By turning a knob on top of a printer's column, the operator raises the stop bar on which the print head lands by up to 40 mm. Heights count from the bar's top at its lowest setting: the bar is 16 mm thick with a 17.5 mm hole and must hang on this part; a lug with a 17.5 mm hole slides along it from 0 to 145; a fixed brass M16 nut reaches from 151 to 173 with a 14.8 mm lock nut on it; the knob starts at 191 and has a 12 mm bore, 18 mm deep, with a 4 mm cross hole 9 mm up. Another moving part comes up to −43, each landing pulls down with 830 N on average, grease is renewed monthly, and 60 a year are required.

The bar hangs from the nut, so the screw works in tension and carries the bar on a collar. I turn collar, shank and thread from one C45 bar, 235 mm long: nothing pressed or pinned can then work loose under the landings.

- **Collar:** 28 mm across and 12 mm thick, it ends 15 mm above the part that rises below it.
- **Shank:** 17 mm, free in the holes of bar and lug. It ends at height 111, so after a rise of 40 mm its shoulder meets the nut and ends the adjustment.
- **Thread:** M16 up to height 191, with a 4 mm relief at the shoulder. One turn moves the bar 2 mm, and 18 mm of thread are still in the nut at the top setting.
- **Knob seat:** 11.98 mm, cross-drilled 4 mm for a pin.

The weakest loaded section is the 13 mm relief: 830 N / 133 mm² = 6 MPa. Zinc plating protects it.

The model, in build123d:

```python
"""Height screw. Its collar carries the stop bar, whose top is z = 0."""

from math import radians, sin, tan
from build123d import *

UP = (0, 0, 1)
RIGHT = (1, 0, 0)
BACK = (0, 1, 0)
PITCH = {3: 0.5, 4: 0.7, 5: 0.8, 6: 1, 8: 1.25, 10: 1.5, 12: 1.75, 16: 2, 20: 2.5}
COLUMN_H = 526
SLIDE_Z1 = 400
LIFT_LUG_T = 25
HEIGHT_RANGE, HEIGHT_KNOB_Z, STOP_LUG_Z = 40, 566, SLIDE_Z1 - LIFT_LUG_T
HEIGHT_PIN_Z = 9
HEIGHT_PIN = (4, 40)
HEIGHT_SHOULDER = COLUMN_H - STOP_LUG_Z - HEIGHT_RANGE  # meets the nut at the top of the range
STOP_BAR_T = 16
CUT = Mode.SUBTRACT


def across(axis, level):
    """The sketch plane square to an axis. Its coordinates are (y, z) for X, (x, z) for Y and (x, y) for Z."""
    return {"X": Plane.YZ.offset(level), "Y": Plane.XZ.offset(-level), "Z": Plane.XY.offset(level)}[axis]


def outline(corners):
    """A face from corners (u, v), or (u, v, radius) where the corner is rounded."""
    points, runs = [Vector(c[0], c[1]) for c in corners], []
    for k, (p, corner) in enumerate(zip(points, corners)):
        if len(corner) < 3 or not corner[2]:
            runs.append([p])
            continue
        a, b = (points[k - 1] - p).normalized(), (points[(k + 1) % len(points)] - p).normalized()
        half, r = radians(a.get_angle(b)) / 2, corner[2]
        runs.append([p + a * (r / tan(half)), p + (a + b).normalized() * (r / sin(half) - r), p + b * (r / tan(half))])
    edges = []
    for run, following in zip(runs, runs[1:] + runs[:1]):
        if len(run) == 3:
            edges.append(Edge.make_three_point_arc(*run))
        if (following[0] - run[-1]).length > 1e-6:
            edges.append(Edge.make_line(run[-1], following[0]))
    return Face(Wire(edges))


def boss(axis, a, b, d, centres=((0, 0),), mode=Mode.ADD):
    with BuildSketch(across(axis, min(a, b))) as sketch:
        with Locations(*centres):
            Circle(d / 2)
    extrude(sketch.sketch, abs(b - a), dir={"X": RIGHT, "Y": BACK, "Z": UP}[axis], mode=mode)


def drill(axis, a, b, d, centres=((0, 0),)):
    boss(axis, a, b, d, centres, CUT)


def turn(profile, mode=Mode.ADD):
    """Revolves a profile of (radius, z) corners about Z."""
    with BuildSketch(Plane.XZ) as sketch:
        add(outline(profile))
    revolve(sketch.sketch, Axis.Z, mode=mode)


def shaft(*steps, bore=0, edge=0.5):
    """A turned piece from steps (diameter, from, to), with both ends chamfered."""
    rim = [p for d, a, b in steps for p in ((d / 2, a), (d / 2, b))]
    (r0, z0), (r1, z1) = rim[0], rim[-1]
    if edge:
        rim = [(r0 - edge, z0), (r0, z0 + edge), *rim[1:-1], (r1, z1 - edge), (r1 - edge, z1)]
    turn([(bore / 2, z0), *rim, (bore / 2, z1)])


def threaded(m, tip, shoulder):
    """The steps of a thread and of its relief, two pitches wide, at the shoulder."""
    root, wide = round(m - 1.5 * PITCH[m], 1), 2 * PITCH[m]
    if tip < shoulder:
        return (m, tip, shoulder - wide), (root, shoulder - wide, shoulder)
    return (root, shoulder, shoulder + wide), (m, shoulder + wide, tip)


top = HEIGHT_KNOB_Z - STOP_LUG_Z
with BuildPart() as p:
    shaft((28, -STOP_BAR_T - 12, -STOP_BAR_T), (17, -STOP_BAR_T, HEIGHT_SHOULDER), *threaded(16, top, HEIGHT_SHOULDER), (11.98, top, top + 16), edge=1)
    drill("X", -6, 6, HEIGHT_PIN[0], [(0, top + HEIGHT_PIN_Z)])

result = p.part
```
